Folding propeller blades must swing freely although their pivot screws are fully tightened. This part goes around an M3 screw between two metal plates with 3.2 mm holes. On it turns a blade root 4 mm thick with a 5.1 mm bore, between a 0.5 mm PTFE washer and a spring washer that needs a 0.5 mm gap. At full speed the blade pulls outward with about 350 N. The same part also serves two battery latches and two plug mounts, so an aircraft takes twelve, 1,440 a year. Rain reaches it.

The screw has to clamp something other than the blade. A sleeve longer than the root takes the clamping force and leaves the blade only the spring washer's friction.

Its length is the stack: 4 + 0.5 + 0.5 = 5 mm. The outside is 5 mm, for 0.1 mm of play in the root, and the 3.2 mm bore clears the screw. That leaves a 0.9 mm wall.

The blade's pull presses on 5 x 4 mm: 350 / 20 = 17.5 MPa, which is moderate for brass on which the blades turn only to fold. C360 doesn't rust and is quickly turned from bar, which counts at 1,440 a year. Both outer edges have a 0.15 mm chamfer, so that the bush enters root and washers without catching.

CAD program (OpenSCAD, mm):

```openscad
// Pivot bush.

$fn = 96;

root_t = 4;
washer_t = 0.5;
pivot_bush = [5, 3.2, root_t + 2 * washer_t];  // outside, bore, length
chamfer = 0.15;

module make_bush(d, hole, length) {
    rotate_extrude()
        polygon([
            [hole / 2, 0],
            [d / 2 - chamfer, 0],
            [d / 2, chamfer],
            [d / 2, length - chamfer],
            [d / 2 - chamfer, length],
            [hole / 2, length]
        ]);
}

make_bush(pivot_bush[0], pivot_bush[1], pivot_bush[2]);
```
